This piece turns with the elbow joint and holds the forearm's tube. Measure from the joint's axis and the output's face, plus toward the upper arm.

The output is 50 mm across, with ten M4 threads on a 38 mm circle, the first toward the tube, and a 3 mm dowel standing 5 proud at 90° to it. A fixed 70 mm sleeve surrounds it from +3 on; a 70 x 78 x 4 lip seal must run there. The upper arm's housing ends at +31. The tube is 50 mm across, square to the axis, centred at -2, and starts 47 mm out.

Three cables up to 4 mm thick leave the output's centre and must get into the tube. The back is closed by our standard cap: 90 mm across, spigot 83 x 12 with an O-ring, five radial M3 screws 4.5 mm from the rim, 60° apart, with the sixth place, toward the tube, left free.

Holding takes 52 N m; a slipping brake gives 96, and the drive 120 at its peak. IP65. 60 a year.

The screws into the output can only be reached from behind, so I make a barrel open at both ends with a 6 mm web between. Ten M4 at about 4 kN each hold 10 × 4,000 × 0.15 × 0.019 = 114 N m by friction, over the brake's 96 but 6 short of the drive's peak. The dowel sets the angle and takes those 6: 6 / 0.019 = 316 N, which is 45 N/mm² in shear across its 7.1 mm² and 21 N/mm² on the 3 x 5 mm it bears on in the web. Both are low for steel and 6061.

The barrel is 90 mm across to match the cap, and milled from 6061 from both sides. Toward the upper arm it ends at +30, 1 mm clear, with a 78 mm seat for the seal. A 50 mm recess, 2.5 deep, centres it on the output.

Behind the web an 83 mm room, 25 deep, lets the cables turn into a 12 mm way to the tube. The room's mouth is 0.8 wider, so the O-ring passes the screw holes uncut.

The tube is bonded 38 mm deep in a 3 mm walled socket, bored last, and pinned by two M4 screws. A 4 mm blend joins socket and barrel.

The part in CadQuery (millimetres):

```python
"""Forearm elbow. z is the joint's axis, plus toward the upper arm; the output's face lies at z = -66, and the tube points along +x."""

import math
import cadquery as cq

CLEAR = {3: 3.4, 4: 4.5}
LEAD = 0.5  # lead-in chamfer of bores and spigots
BOND = 0.1  # play of a glued seat
BODY, FLANGE, REACH, OUTPUT, OUT_CIRCLE = 70, 82, 39, 50, 38
PILOT = 2.5
DOWEL = 3
CAP_SCREW = 4.5
CAP_ANGLES = range(60, 360, 60)
CAP_MOUTH = (0.8, 6.8, 1.2)
FOREARM_Z = -68
FORE_TUBE_D = 50
SOCKET_WALL = 3
SOCKET_FLOOR = 47
WIRE_WAY = 12
ELBOW_R = 45
FORE_ELBOW_Z = (-97, -36)
FORE_SOCKET = 85
BLEND = 4
ELBOW_MOUNT_Z, FORE_WIRE_Z = -27, -78.5
TUBE_SCREW = 15  # from a socket's mouth
WEB = 6  # under the screws of a joint's output


def sunk(part, size, depth, origin, x_dir, normal):
    """A clearance hole, countersunk for ISO 10642."""
    top = round(2.24 * size + 0.1, 1)
    plane = cq.Plane(origin=origin, xDir=x_dir, normal=normal)
    return part.copyWorkplane(cq.Workplane(plane)).cskHole(CLEAR[size], top, 90, depth)


def tee(radius, z0, z1, tube, reach, floor, level=0):
    """A barrel about z, blended into a socket along +x that takes an arm tube."""
    outer = tube / 2 + SOCKET_WALL
    bore = (tube + BOND) / 2
    barrel = (
        cq.Workplane("XY", origin=(0, 0, level))
        .circle(radius)
        .extrude(tube, both=True)
        .rotate((0, 0, 0), (0, 0, 1), 180)
    )
    socket = cq.Workplane("YZ", origin=(0, 0, level)).circle(outer).extrude(reach)
    limits = cq.Workplane("XY", origin=(0, 0, z0)).rect(2 * reach, 2 * reach).extrude(z1 - z0)
    tube_seat = (
        cq.Workplane("XY", origin=(0, 0, level))
        .polyline([(floor, 0), (reach, 0), (reach, bore + LEAD), (reach - LEAD, bore), (floor, bore)])
        .close()
        .revolve(360, (0, 0, 0), (1, 0, 0))
    )
    part = barrel.union(socket).edges("%BSPLINE").fillet(BLEND).intersect(limits).cut(tube_seat)
    for s in (-1, 1):
        part = sunk(part, 4, SOCKET_WALL + 1, (reach - TUBE_SCREW, s * outer, level), (1, 0, 0), (0, s, 0))
    return part


def make_forearm_elbow():
    face, (far, near) = ELBOW_MOUNT_Z - REACH, FORE_ELBOW_Z
    floor = face - WEB
    housing = tee(ELBOW_R, far, near, FORE_TUBE_D, FORE_SOCKET, SOCKET_FLOOR, FOREARM_Z)

    rim, body, output = (BODY + 8) / 2, (BODY + 5) / 2, OUTPUT / 2
    joint_room = (
        cq.Workplane("XZ")
        .polyline([
            (0, near),
            (rim + LEAD, near),
            (rim, near - LEAD),
            (rim, near - 4),
            (body, near - 4),
            (body, face + PILOT),
            (output + LEAD, face + PILOT),
            (output, face + PILOT - LEAD),
            (output, face),
            (0, face),
        ])
        .close()
        .revolve(360, (0, 0, 0), (0, 1, 0))
    )

    # The room that a joint cap closes, with the cap's screw holes in its mouth.
    room = (FLANGE + 1) / 2  # the bore that the cap's spigot slides into
    mouth = room + CAP_MOUTH[0] / 2
    cap_room = (
        cq.Workplane("XZ")
        .polyline([
            (0, far),
            (mouth + LEAD, far),
            (mouth, far + LEAD),
            (mouth, far + CAP_MOUTH[1]),
            (room, far + CAP_MOUTH[1] + CAP_MOUTH[2]),
            (room, floor),
            (0, floor),
        ])
        .close()
        .revolve(360, (0, 0, 0), (0, 1, 0))
    )
    housing = housing.cut(joint_room).cut(cap_room)
    for angle in CAP_ANGLES:
        c, s = math.cos(math.radians(angle)), math.sin(math.radians(angle))
        housing = sunk(housing, 3, 6, (ELBOW_R * c, ELBOW_R * s, far + CAP_SCREW), (-s, c, 0), (c, s, 0))

    web_holes = (
        cq.Workplane("XY", origin=(0, 0, floor))
        .circle(16 / 2)
        .polarArray(OUT_CIRCLE / 2, 0, 360, 10)
        .circle(CLEAR[4] / 2)
        .pushPoints([(0, OUT_CIRCLE / 2)])
        .circle(DOWEL / 2)
        .extrude(WEB)
    )
    wire_way = (
        cq.Workplane("YZ", origin=(20, 0, FORE_WIRE_Z))
        .circle(WIRE_WAY / 2)
        .extrude(SOCKET_FLOOR - 20)
    )
    return housing.cut(web_holes).cut(wire_way)


result = make_forearm_elbow()
```
